- First gear of a toy quadcopter's rotor drive; 400,000 a year.
- Fits a plain steel motor shaft, 1.0 mm across. The shaft ends 5.0 below the motor's front face, and a nose takes the first 0.5.
- Drives an acetal gear: 66 teeth, module 0.3, 20 degrees, profile shift -0.3, at 12.0 centres. Its 2 mm face lies 2.7 to 4.7 below the motor's front face.
- Must pass a 5.6 hole when the motor is fitted.
- Up to 33,500 rpm; 3.4 mN m if the rotor is blocked, for a fraction of a second.
- No grease, open to dust. In a crash the motor may shift up by 0.15 mm.

The centres and the mating gear leave 14 teeth: 2 x 12.0 / 0.3 - 66. So few teeth would be undercut at 20 degrees without a shift of about 0.18; the +0.3 that matches the gear clears that and thickens the roots. The tips come to 5.0 across, inside the 5.6 hole.

PA6 runs dry against acetal better than acetal on itself, and it is tough enough for a blocked rotor: 3.4 mN m / 2.1 mm is 1.6 N at the teeth.

The pinion is 4 mm wide, twice the gear's face. That gives a long grip on a thin shaft, and it still covers the gear's whole face after a 0.15 mm shift. The bore is five-sided, drawn round a 0.9 circle. The flats crush on the round shaft. The corners take about a third of the displaced plastic, 0.024 of 0.073 mm2 in section; the rest swells the body by some 0.004 a side, which the 0.02 taken off the teeth's thickness covers. A cone at one end leads the shaft in.

The model, in OpenSCAD:

```openscad
// Pinion. z = 0 is the end of the motor's shaft, 5.0 below the motor's front face, and +z points to the motor.

$fn = 96;

MODULE = 0.3;
PINION_TEETH = 14;
PRESSURE_ANGLE = 20;
SHIFT = 0.3;
PINION_THINNED = 0.02;
MOTOR_SHAFT = 1;
PRESS = 0.1;
PINION_W = 4;
PINION_FLATS = 5;
FLANK_STEPS = 12;
eps = 0.01;

function polar(radius, angle) = radius * [cos(angle), sin(angle)];

// The centre of the circle through three points
function centre(a, b, c) =
    let (u = b - a, v = c - a)
    a + [v.y * (u * u) - u.y * (v * v), u.x * (v * v) - v.x * (u * u)] / (2 * cross(u, v));

// Points along the arc from a through b to c, for arcs of less than half a turn
function arc(a, b, c) =
    let (
        o = centre(a, b, c),
        start = atan2(a.y - o.y, a.x - o.x),
        sweep = atan2(cross(a - o, c - o), (a - o) * (c - o))
    )
    [for (i = [0 : FLANK_STEPS]) o + polar(norm(a - o), start + sweep * i / FLANK_STEPS)];

// The involute's polar angle at radius r, in degrees
function involute(r, base) =
    let (a = acos(base / r))
    tan(a) * 180 / PI - a;

// The outline of an involute spur gear, with a tooth on +x.
module toothed(teeth, shift, thinned) {
    pitch = MODULE * teeth / 2;
    base = pitch * cos(PRESSURE_ANGLE);
    tip = pitch + MODULE * (1 + shift);
    root = pitch - MODULE * (1.25 - shift);
    thick = MODULE * (PI / 2 + 2 * shift * tan(PRESSURE_ANGLE)) - thinned;
    function half(r) = thick / (2 * pitch) * 180 / PI + involute(pitch, base) - involute(max(r, base), base);

    middle_r = (root + tip) / 2;
    rise = arc(polar(root, -half(root)), polar(middle_r, -half(middle_r)), polar(tip, -half(tip)));
    fall = [for (i = [FLANK_STEPS : -1 : 0]) [rise[i].x, -rise[i].y]];
    tooth = concat(rise, fall);

    polygon([
        for (k = [0 : teeth - 1])
            for (p = tooth)
                polar(norm(p), 360 * k / teeth + atan2(p.y, p.x))
    ]);
}

module pinion() {
    lead_in = 0.3;
    lead_r1 = MOTOR_SHAFT / 2 - 0.1;
    lead_r2 = MOTOR_SHAFT / 2 + 0.15;

    difference() {
        linear_extrude(PINION_W)
            toothed(PINION_TEETH, SHIFT, PINION_THINNED);

        // the bore's flats crush on the motor's shaft, and its corners take part of what gives way
        translate([0, 0, -eps])
            cylinder(h = PINION_W + 2 * eps, r = (MOTOR_SHAFT - PRESS) / 2 / cos(180 / PINION_FLATS), $fn = PINION_FLATS);

        translate([0, 0, PINION_W - lead_in])
            cylinder(h = lead_in + eps, r1 = lead_r1, r2 = lead_r2 + eps * (lead_r2 - lead_r1) / lead_in);
    }
}

pinion();
```
